A filler flap on a robot's underside must stay attached when it is folded open. Design the fastener that holds its end to the floor. The flap is soft silicone, 1.5 mm thick at that point, and lies directly on a plastic floor 1.8 mm thick; both have a 2.4 mm hole on one axis. The fastener goes in by hand from the flap's side, with no access from behind, where a water tank leaves only 1.5 mm of room over the floor. Suction of 8 kPa acts on the flap's side, so the hole should not leak, and users tug at the flap with wet fingers.

With access from one side only, a push-in stud does the job without a tool. It is pressed in silicone, which squeezes through the hole and springs back.

The shank is 2.4 mm thick, the size of the holes, so it fills them but is not squeezed in them. Against the suction it is the barb that seals, drawn onto the back of the floor. The shank is 3.3 mm long, exactly flap plus floor. Behind the floor a barb widens to 3.2 mm, with a cone in front that finds the hole. Together they stand 1.3 mm high, 0.2 mm clear of the tank. On the flap's side a flat head of 3.7 mm spreads the pull and stands only 0.9 mm high. The mould parts through the stud's axis, because the shank, narrower than the head and the barb at its ends, would be an undercut in a mould that opens along it.

The part in CadQuery (millimetres):

```python
"""Tether stud. Drawn lying, as it is moulded: y runs along its axis from head to barb. y = 0 is the surface that the robot runs on, 11 mm below the face of the flap under the head."""

import cadquery as cq

WALL = 2
FLOOR_Z = 10.5
DECK_Z = FLOOR_Z + WALL
STUD_D = 3.7
STUD_SHANK = 2.4
SILL_Z = DECK_Z + 1.8  # the floor over the flaps

r, under = STUD_SHANK / 2, FLOOR_Z + 0.5
stud = (
    cq.Workplane("XY")
    .polyline([
        (0, under - 0.9), (STUD_D / 2 - 0.6, under - 0.9), (STUD_D / 2, under - 0.4), (STUD_D / 2, under), (r, under), (r, SILL_Z),
        (r + 0.4, SILL_Z), (r + 0.4, SILL_Z + 0.3), (r - 0.4, SILL_Z + 1.3), (0, SILL_Z + 1.3),
    ])
    .close()
    .revolve(360, (0, 0, 0), (0, 1, 0))
)

result = stud
```
